- Turns a piston's 11.2 mm stroke into opposite 8 mm strokes of two gripper jaws, both ways. Heights are from the jaws' slot floor, piston back.
- Jaws, mirrored, shut with the piston back: oblique T-recesses 36.2° from the axis, nearing it toward the front. Square from where the axis meets that floor, lips lie from 3.5 to 9 mm and the outer face at 14. Recess 16.5 mm wide, its mouth 6. Total jaw backlash 0.2 mm.
- Body: rod hole 15.97 mm from -15.5 to -5.9, with a rod seal in a groove from -11.6 to -8.9; above it a 40 x 18 mm chamber up to a cover at 16. Two slots 7.00 mm wide cross it, reaching 24.5 mm from the axis.
- Piston: seats the rod's end at -29.5 in a 15.97 mm pilot. An M8 bolt enters 13.4 mm; a 12 x 1.5 O-ring seals the joint.
- Goes in from the front, past jaw tongues 17.5 mm from the axis.
- Thrust 1.87 kN; up to 2.55 kN sideways if one jaw lands first.
- Greased for life; 1,500 a year.

Sliding faces under this thrust need hard steel: C45 turned from bar, its hooks milled, then hardened. Rod, lugs and the two open ramps are ground; grinding the ramps sets the play in the hooks.

The chamber is 21.9 mm high and the stroke takes 11.2, so the head is 10 mm high, with 0.5 mm left below and 0.2 above. Each hook has a 4 mm stem and wings 4.8 mm thick with R1 roots. The ramp pushes a jaw out, and the wings pull it back. The hooks end 17 mm from the axis, 0.5 mm clear of the tongues on the way in.

Across the hooks, two lugs 6.96 mm wide take side load and stop the cam turning while the bolt is tightened. The rod is 15.93 mm. Under the head, a round groove gives the wheel its run-out without a sharp corner where the hooks bend the head. A 12.5 x 1.2 mm spigot stretches the O-ring and squeezes it 20%.

The model, in build123d:

```python
"""Wedge cam. A rod whose head has two sloping T-hooks and, across them, two guide lugs

The origin is on the axis at the head's underside, 5.4 mm below the jaws' slot floor with the piston back.
Z runs toward the jaws, X along the jaw line. Sizes that end in _Z are heights above the body's rear face,
45 mm below that floor; CUP_AT and PILOT_AT are from the piston's rear.
"""

from math import atan, cos, degrees, radians, sin, tan
from build123d import *

PLAY = 0.04  # off the ground steel, across each sliding pair of faces
COAT = 0.015  # what 30 um of hard anodising adds to a face
EDGE = 0.3  # broken edges and small lead-ins
LEAD = 0.5  # lead-ins of bores and shafts
DRILL_POINT = 140
PITCH = {3: 0.5, 5: 0.8, 6: 1, 8: 1.25}  # ISO metric coarse
JAW_STROKE = 8
PISTON_STROKE = 11.2  # sweeps 34.9 cm3 opening and 32.7 closing, beside the dead space
BACKLASH = 0.2  # at the jaw: the faces inside a hook are milled to size and stay as hardened
RAMP = degrees(atan((JAW_STROKE + BACKLASH) / PISTON_STROKE))  # from the axis
NOSE_AT = 3.5  # the jaw's sloping nose, square from the middle of the T-slot's floor
LIP_T, WING_T = 5.5, 5  # the jaw's lips, and the room behind them for the cam's wings
HOOK_W, STEM_W = 14.5, 4  # the T-section of a hook
ROOT_R = 1  # at the roots of lips and wings
TIP_CUT = 0.25
HOOK_GAP = 0.3  # at the jaw's nose, which carries nothing
JAW_ENTRY = 11  # so far out, a jaw's recess stands under the hook that comes in from the front
LIP_AT = NOSE_AT + LIP_T
RAMP_AT = LIP_AT + WING_T
PUSH_AT = RAMP_AT - BACKLASH * cos(radians(RAMP))  # the cam's ramp, while the wings bear on the lips
BODY_H = 62
SLOT_Z = 45
TONGUE_TIP = 6.5  # from the axis to the tongue that shuts the cover's notch
COVER_T = 1
COVER_Z = BODY_H - COVER_T
UNDER_COVER_Z = COVER_Z - 0.2  # as far forward as cam and jaw tongues come
RECESS_DEPTH = 2.5
RING_T = 2.5
CAP_Z, CAP_T = RECESS_DEPTH + RING_T, 6
PISTON_Z = CAP_Z + CAP_T
BOSS_Z = 29.5
ROD_HOLE = 16
GUIDE_W = 7
GUIDE_END = 21
CUP_AT = BOSS_Z - PISTON_STROKE - PISTON_Z
PILOT_AT = CUP_AT - 2.8  # the rod's end seats here
PISTON_HOLE = 8.4
HEAD_D, HEAD_H = 2 * GUIDE_END, 10
LUG_W, LUG_R = GUIDE_W - PLAY, 3.5  # two lugs run in the body's guide slots
HOOK_END = JAW_ENTRY + TONGUE_TIP - 0.5  # passes the jaw's tongue on the way in
HEAD_Z = UNDER_COVER_Z - PISTON_STROKE - HEAD_H
HEAD_SHIFT = (SLOT_Z - HEAD_Z) * sin(radians(RAMP))  # from a slope's place on the jaw to its place on the cam
ROD_D, ROD_L = ROD_HOLE - PLAY - 2 * COAT, HEAD_Z - PISTON_Z - PILOT_AT
ROD_RELIEF_D, ROD_RELIEF_R = 14.6, 1  # run-out for the wheel; round, as the hooks bend the head here
SPIGOT_D, SPIGOT_L = 12.5, 1.2  # on the rod's end: stretches the O-ring 4% and squeezes it 20%
ROD_THREAD, ROD_THREAD_DEPTH, ROD_DRILLED = 8, 15.5, 19.5
ROD_CLEAR_DEPTH = 1.5  # counterbore: an ISO 4762 thread is full only 3 pitches from the head
DOWN = (Align.CENTER, Align.CENTER, Align.MAX)


def half_section(*points):
    """A closed outline of (radius, height) points, to revolve about Z."""
    with BuildSketch(Plane.XZ, mode=Mode.PRIVATE) as section:
        with BuildLine():
            Polyline(*points, close=True)
        make_face()
    return section.sketch


def tap_drill(thread):
    return round(thread - PITCH[thread], 1)


def drill_tip(d):
    return d / 2 / tan(radians(DRILL_POINT / 2))


def blind_hole(d, depth, core, drilled, sink):
    """The room of a countersunk hole that is drilled, then tapped or reamed, from its mouth down."""
    with BuildPart(mode=Mode.PRIVATE) as hole:
        revolve(half_section((0, 0), (sink / 2, 0), (d / 2, (d - sink) / 2), (d / 2, -depth), (core / 2, -depth),
                             (core / 2, -drilled), (0, -drilled - drill_tip(core))), Axis.Z)
    return hole.part


def tapped_hole(thread, depth, drilled, sink):
    return blind_hole(thread, depth, tap_drill(thread), drilled, sink)


def on_cam(at, z):
    """The point (x, z) of the cam's head that lies on a slope of the closed jaw."""
    return (at + HEAD_SHIFT - z * sin(radians(RAMP))) / cos(radians(RAMP)), z


def hook_outside(stock=0):
    """(x, z) points up a hook's lead-in, its end and the ramp that pushes the jaw open; the first and last are in the clear."""
    ramp = PUSH_AT + stock
    knee = (on_cam(ramp, 0)[0] - HOOK_END) / tan(radians(RAMP))
    return [(HOOK_END - 2 * LEAD, -LEAD), (HOOK_END, LEAD), (HOOK_END, knee), on_cam(ramp, HEAD_H + 1)]


def hook_inside():
    """Likewise up a wing's lead-in, the face that pulls the jaw shut, and its blunted tip."""
    foot = Vector(on_cam(LIP_AT, 0))
    up, out = Vector(0, 1).rotate(Axis.Z, RAMP), Vector(1, 0).rotate(Axis.Z, RAMP)
    start, tip = foot + up * LEAD, Vector(on_cam(LIP_AT, HEAD_H)) - up * TIP_CUT
    lead_in = (foot + Vector(LEAD, 0) - start).normalized()
    return [(v.X, v.Y) for v in (start + lead_in * 3, start, tip, tip + out * 3)]


def lip_groove():
    """The room in the cam for one lip of a jaw, open to the side."""
    with BuildPart(mode=Mode.PRIVATE) as groove:
        with BuildSketch(Plane.XZ.offset(STEM_W / 2)):
            Polygon(*hook_inside(), *(on_cam(NOSE_AT - HOOK_GAP, z) for z in (2 * HEAD_H, -HEAD_H)), align=None)
        extrude(amount=HEAD_D)
        fillet(groove.edges().group_by(Axis.Y)[-1], ROOT_R)
    return groove.part


rod, spigot, step = ROD_D / 2, SPIGOT_D / 2, SPIGOT_L - ROD_L
relief = ROD_RELIEF_D / 2 + ROD_RELIEF_R
groove = lip_groove()
with BuildPart() as cam:
    with BuildSketch(Plane.XZ):
        Polygon((0, -ROD_L), (spigot - EDGE, -ROD_L), (spigot, EDGE - ROD_L), (spigot, step), (rod - EDGE, step),
                (rod, step + LEAD), (rod, -ROD_RELIEF_R), (relief, 0), (HEAD_D / 2 - LEAD, 0), (HEAD_D / 2, LEAD),
                (HEAD_D / 2, HEAD_H), (0, HEAD_H), align=None)
        with Locations((relief, -ROD_RELIEF_R)):
            Circle(ROD_RELIEF_R, mode=Mode.SUBTRACT)
    revolve(axis=Axis.Z)
    # The four corners between hooks and lugs
    with BuildSketch():
        with GridLocations(LUG_W + HEAD_D, HOOK_W + HEAD_D, 2, 2):
            RectangleRounded(HEAD_D, HEAD_D, LUG_R)
    extrude(amount=HEAD_H, mode=Mode.SUBTRACT)
    # The ramps push the jaws open
    with BuildSketch(Plane.XZ):
        Polygon(*reversed(hook_outside()), (HEAD_D, -LEAD), (HEAD_D, HEAD_H + 1), align=None)
        mirror(about=Plane.YZ)
    extrude(amount=HOOK_W, both=True, mode=Mode.SUBTRACT)
    # The jaws' lips run in four grooves, and the wings over them pull the jaws shut
    with PolarLocations(0, 2):
        add([groove, groove.mirror(Plane.XZ)], mode=Mode.SUBTRACT)
    with Locations(Plane((0, 0, -ROD_L), z_dir=(0, 0, -1))):
        add(tapped_hole(ROD_THREAD, ROD_THREAD_DEPTH, ROD_DRILLED, PISTON_HOLE), mode=Mode.SUBTRACT)
        Cylinder(PISTON_HOLE / 2, ROD_CLEAR_DEPTH, align=DOWN, mode=Mode.SUBTRACT)
        with Locations((0, 0, -ROD_CLEAR_DEPTH)):
            Cone(0, PISTON_HOLE / 2, drill_tip(PISTON_HOLE), align=DOWN, mode=Mode.SUBTRACT)

result = cam.part
```
